- Connects the coils of a three-phase motor and carries their outlet socket. Datum: motor axis, y up, seen from the rear.
- 24 coil ends, Ø0.8 bare, rise parallel to the axis. In each tooth's frame, with x outward, they stand at (14.5, 2.7) and (19.4, −4.2); teeth at 105° + 30°k.
- Socket pins: three of Ø1.2 at x = −3.5, 0 and 3.5, y = 17.2; two of Ø0.4 at x = −3.4 and −2.1, y = 14.6. The socket is soldered on first; its body covers x = −5.5 to 5.5 and y = 14.1 to 19.3, 1.2 mm off the board's rear face.
- Temperature sensor: two Ø0.4 leads, 1.3 apart across the tooth at 135°, 14.6 out.
- Room Ø42.6; a Ø10.5 shaft turns in the middle. Coil ends reach 2.4 mm above the supports that the board rests on.
- 24 A peak for 2 s, 9 A continuous at stall, 7.8 A rated. 10,000 a year.

Joining 24 wire ends by hand would be slow and easy to get wrong. A circuit board fixes every place and lets all of them be soldered from one side. One end is out of the iron's direct reach: at (1.1, 14.7) it lies 0.6 mm inside the edge of the socket's body, in a gap of 1.2 mm. That end's copper pad, 1.6 mm wide, is therefore drawn out toward the bore to y = 12.9, 1.2 mm clear of the socket, so that the iron can heat it there and solder runs in to the wire. It leaves 0.4 mm of bare board at the bore. The model shows this pad, 0.07 mm thick, and leaves out the rest of the copper.

It is an FR4 ring, Ø42 outside, which leaves 0.3 mm all round in its room. The coil ends stand at radii of 14.8 and 19.8. A Ø25 bore leaves 1.8 mm of board inside the inner row of holes, and the rim leaves about 0.7 mm outside the outer row. At 1.6 mm thickness the wires stand 0.8 mm proud for soldering.

Every hole is 0.2 mm larger than its wire or pin: Ø1 for the coils, Ø1.4 for the phases and Ø0.6 for the sensor. That lets the board drop over all 24 ends at once.

CAD program (FreeCAD, mm):

```python
"""Coil board. Joins the twelve coils into three phases and a star point, and leads phases and sensor to the socket."""

import math
import FreeCAD as App
import Part
from FreeCAD import Vector

teeth = 12
tooth_w = 4.2
yoke_x = 20
liner_t = 0.2
wire_pitch = 0.87
wire_layers = (6, 5, 3)
start_jog = 0.5
board_d = 42
board_bore = 25
board_t = 1.6
lead_hole_d = 1
sensor_x = 14.6
sensor_tooth = 1
sensor_pitch = 1.3
phase_places, sensor_pins = [(-3.5, 17.2), (0, 17.2), (3.5, 17.2)], [(-3.4, 14.6), (-2.1, 14.6)]
phase_hole_d = 1.4
signal_hole_d = 0.6
covered_tooth = 11  # the start of its coil comes up under the socket
pad_w, pad_t, pad_from = 1.6, 0.07, 12.9


def polar(radius, angle):
    return radius * math.cos(math.radians(angle)), radius * math.sin(math.radians(angle))


def ring(outer, inner, height):
    return Part.makeCylinder(outer / 2, height).cut(Part.makeCylinder(inner / 2, height + 2, Vector(0, 0, -1)))


def holes(places, diameter):
    return [Part.makeCylinder(diameter / 2, board_t + pad_t + 2, Vector(x, y, -1)) for x, y in places]


half_tooth = 180 / teeth
tooth_angles = [90 + half_tooth + 360 / teeth * k for k in range(teeth)]
saddle_y, crown_x = tooth_w / 2 + liner_t, yoke_x - liner_t
layer_rise = [wire_pitch * (0.5 + layer * math.sin(math.radians(60))) for layer in range(len(wire_layers))]
turns = [(crown_x - wire_pitch * (row + (layer % 2 + 1) / 2), layer) for layer, count in enumerate(wire_layers) for row in range(count)[::1 if layer % 2 else -1]]
lead_xy = ((turns[0][0] - start_jog, saddle_y + layer_rise[0]), (turns[-1][0], -saddle_y - layer_rise[-1]))  # start and finish of a coil


def turned(point, angle):
    x, y = polar(1, angle)
    return point[0] * x - point[1] * y, point[0] * y + point[1] * x


lead_places = [[turned(point, angle) for point in lead_xy] for angle in tooth_angles]
sensor_places = [turned((sensor_x, side * sensor_pitch / 2), tooth_angles[sensor_tooth]) for side in (-1, 1)]

board = ring(board_d, board_bore, board_t)
# The covered end's pad, drawn out toward the bore for the iron; the other copper is left out
x, y = lead_places[covered_tooth][0]
pad = Part.makeBox(pad_w, y + pad_w / 2 - pad_from, pad_t, Vector(x - pad_w / 2, pad_from, board_t))
board = board.fuse(pad).removeSplitter()
board = board.cut(
    holes([place for pair in lead_places for place in pair], lead_hole_d)
    + holes(phase_places, phase_hole_d)
    + holes(sensor_places + sensor_pins, signal_hole_d)
)

result = board
Part.show(result)
```
